- Closes one end of a stepped drip tray, so that oil can leave only at the other end.
- Datum: the inner face of the tray's front wall, at the rim.
- Tray section, inside: walls at 0, 187, 269 and 459 mm; floors 232, 186 and 121 mm below the rim, deepest at the front.
- The tray is clear 5 mm PET with bends of 5 mm inside radius. At the rim its front and rear walls bend outward into lips.
- Its end slopes 9° from vertical, the top further out.
- Load: a few millimetres of oil and water; light knocks in cleaning.
- The joint must be tight along every wall and floor. The operator should be able to see what has collected.
- 30 a year.

Oil must not creep past this end, so it is bonded all round. I use the tray's own material, clear 5 mm PET, so both sides of the joint expand alike and the edge is thick enough to carry a bead of adhesive. Laser cutting gives the stepped outline directly.

The panel leans, so its heights are the tray's depths divided by cos 9°. The deepest would be 234.9 mm. I take off 0.8 mm because the square-cut lower edge would otherwise dig into the floor with one corner, which leaves about 234 mm.

The corners follow the tray's bends with half a millimetre of difference: 5.5 mm where the tray has 5 inside, and 9.5 mm at the steps, where its face has 10. With the play along the walls, that leaves about 0.6 mm there for adhesive. The two upper corners stay square: over the top 10 mm the walls curve away into the lips and the joint is open, but that is more than 100 mm above the oil.

Along the four walls the panel has 0.5 mm of play at each upright edge, which makes it 458 mm wide in a tray of 459 mm. At the full 459 mm it would have none, and hot bends are not that exact, so it could jam; the adhesive fills the gap.

The part in FreeCAD (millimetres):

```python
"""Tray end. Stands inside the leaning end; a bead of adhesive seals it to the walls and the three floors.

Drawn flat: x runs from front to rear, with the front wall's inner face at x = -274; y runs up the slope, with the rim at y = 0;
z runs outward from the face that meets the oil.
"""

import math

import FreeCAD as App
import Part
from FreeCAD import Vector

TRAY_T = 5
TRAY_LEAN = 9
TRAY_R = 5  # the hot bends are round
WALL_PLAY = 0.5  # to each wall: hot bends are not exact, and adhesive fills the gap
TRAY_YS, TRAY_ZS, TRAY_RIM = (-274, -87, -5, 185), (-249, -203, -138), -17  # inner faces of walls and floors


def flat(points, t):
    """A plate of one outline."""
    outline = [Vector(x, y, 0) for x, y in points]
    return Part.Face(Part.makePolygon(outline + outline[:1])).extrude(Vector(0, 0, t))


def upright_edges(shape, corners):
    """The edges through the plate's thickness at the given corners."""
    middles = [Vector(x, y, TRAY_T / 2) for x, y in corners]
    return [e for e in shape.Edges if any(e.CenterOfMass.distanceToPoint(m) < 0.001 for m in middles)]


cos, sin = math.cos(math.radians(TRAY_LEAN)), math.sin(math.radians(TRAY_LEAN))
low, middle, high = ((z - TRAY_RIM) / cos + TRAY_T * sin / cos + 0.05 for z in TRAY_ZS)
front, first, second, rear = TRAY_YS[0] + WALL_PLAY, *(y - WALL_PLAY for y in TRAY_YS[1:])

plate = flat(((front, 0), (front, low), (first, low), (first, middle), (second, middle), (second, high), (rear, high), (rear, 0)), TRAY_T)
corners = ((front, low), (first, low), (second, middle), (rear, high))
plate = plate.makeFillet(TRAY_R + 0.5, upright_edges(plate, corners))
steps = ((first, middle), (second, high))
plate = plate.makeFillet(TRAY_R + TRAY_T - 0.5, upright_edges(plate, steps))

result = plate
Part.show(result)
```
